A robotic mower pulls itself over wet grass and up slopes on two of these, 40,000 a year. Each carries up to 47 N and passes on 2.5 N m, at peak 4.5 N m; its rolling radius is 99 mm, in an arch that leaves 102 mm. From the wheel's middle plane, the 12 mm shaft ends 1.8 mm inboard. Its last 8 mm have a flat 5 mm from the axis, and a cross hole for a 4 mm pin, parallel to the flat, lies 27 mm inboard. A fixed seal housing begins 34 mm inboard. Outboard, a trim cap of 84.5 mm radius bears on the wheel 1.8 mm from the middle plane, with five 3.5 mm screws on a 58 mm radius, the first at 106 degrees from the flat's normal.

Grip and torque decide this wheel. It is one moulding in PP with 30 % glass, which needs no separate tyre.

The tread, at 89 mm radius and 46 mm wide, carries two rows of 24 lugs, each 10 mm high. The rows are staggered by half a pitch, so the push stays even. The mould parts between them, and each row draws out of its own half.

A web 3.6 mm thick joins rim and hub, with ten ribs on the inboard side; the outboard side stays clear for the cap, whose screws pass through the web.

The hub reaches 33 mm inboard, 1 mm short of the seal housing. At peak torque the pin presses with 4,500 / 16 = 281 N on each side of the hub. On a wall 3.8 mm thick that is about 18 MPa, which the material bears. The bore has a matching flat and a floor: push the wheel home and the pin's holes line up.

CAD program (FreeCAD, mm):

```python
"""Drive wheel."""

import math
import FreeCAD as App
import Part
from FreeCAD import Vector

WHEEL_R, TREAD_R, CAP_R, LUGS, SPOKES = 99, 89, 84.5, 24, 5
WHEEL_Y = 151
WHEEL_W = 46
WHEEL_TURN = 70  # a spoke of the trim cap, in degrees from +x, the flat's normal
CAP_SCREW_R = 58
WEB = 1.8
PIN_D = 4
PIN_Y = 124
SHAFT_KEY = (5, 8)


def lean(height, draft):
    return abs(height) * math.tan(math.radians(draft))


def outline(corners, z, inset=0):
    """A wire at z through counterclockwise corners (x, y), set in by inset."""
    points = [Vector(x, y, z) for x, y in corners]
    moved = []
    for k, p in enumerate(points):
        a = (p - points[k - 1]).normalize()
        b = (points[(k + 1) % len(points)] - p).normalize()
        moved.append(p + Vector(0, 0, 1).cross(a + b) * (inset / (1 + a.dot(b))))
    return Part.makePolygon(moved + moved[:1])


def prism(corners, z0, z1, draft=1):
    """The outline at z0, narrowing toward z1 by the draft."""
    return Part.makeLoft([outline(corners, z0), outline(corners, z1, lean(z1 - z0, draft))], True, True)


def spun(profile):
    """A profile (r, z) or (r, z, corner radius), turned about z."""
    points = [Vector(p[0], 0, p[1]) for p in profile]
    runs = []
    for k, p in enumerate(points):
        r = profile[k][2] if len(profile[k]) > 2 else 0
        if not r:
            runs.append([p])
            continue
        a = (p - points[k - 1]).normalize()
        b = (points[(k + 1) % len(points)] - p).normalize()
        turn = a.getAngle(b)
        back = r * math.tan(turn / 2)
        runs.append([p - a * back, p + (b - a).normalize() * (r / math.cos(turn / 2) - r), p + b * back])
    edges = []
    for run, ahead in zip(runs, runs[1:] + runs[:1]):
        if len(run) > 1:
            edges.append(Part.Arc(*run).toShape())
        edges.append(Part.LineSegment(run[-1], ahead[0]).toShape())
    return Part.Face(Part.Wire(edges)).revolve(Vector(0, 0, 0), Vector(0, 0, 1), 360)


def around(shape, count, start=0):
    """Copies of a shape, evenly turned about z."""
    return [shape.rotated(Vector(0, 0, 0), Vector(0, 0, 1), start + 360 * k / count) for k in range(count)]


def shaft_key(end, play=0):
    """What the flat takes off the shaft's end. With the end on the floor of the wheel's bore, it lines up the holes for the pin."""
    flat, length = SHAFT_KEY
    return Part.makeBox(4, 14, length + 1 - 5 * play, Vector(flat + play, -7, end - length + 5 * play))


half, hub_end = WHEEL_W / 2, PIN_Y - 6 - WHEEL_Y
lug = [(TREAD_R - 2, -2.6), (TREAD_R + 2.5, -1.7), (WHEEL_R, -1.1), (WHEEL_R, 1.1), (TREAD_R + 2.5, 1.7), (TREAD_R - 2, 2.6)]
rib = [(9, -1.35), (TREAD_R - 2, -1.35), (TREAD_R - 2, 1.35), (9, 1.35)]

wheel = spun([(0, WEB), (CAP_R + 0.2, WEB), (CAP_R + 0.5, half), (TREAD_R - 0.4, half, 0.8), (TREAD_R, 1), (WHEEL_R - 4, 0.8),
              (WHEEL_R - 4, -0.8), (TREAD_R, -1), (TREAD_R - 0.4, -half, 0.8), (CAP_R + 0.7, -half),
              (CAP_R + 0.4, -WEB), (10.2, -WEB), (9.8, hub_end), (0, hub_end)])
wheel = wheel.fuse(around(prism(lug, 0, half, 0.6), LUGS))
wheel = wheel.fuse(around(prism(lug, 0, -half, 0.6), LUGS, 180 / LUGS))
wheel = wheel.fuse(around(prism(rib, -1, -half + 2, 0.6), 2 * SPOKES, WHEEL_TURN + 90 / SPOKES))
wheel = wheel.removeSplitter()

bore = spun([(0, hub_end - 1), (6.55, hub_end - 1), (6.55, hub_end), (6.05, hub_end + 0.5), (6.05, -WEB), (0, -WEB)])
wheel = wheel.cut(bore.cut(shaft_key(-WEB, 0.1)))
wheel = wheel.cut(Part.makeCylinder(PIN_D / 2, 24, Vector(0, -12, PIN_Y - WHEEL_Y), Vector(0, 1, 0)))
cap_screw = Part.makeCylinder(2, 6, Vector(CAP_SCREW_R, 0, -3))
wheel = wheel.cut(around(cap_screw, SPOKES, WHEEL_TURN + 180 / SPOKES))

result = wheel
Part.show(result)
```
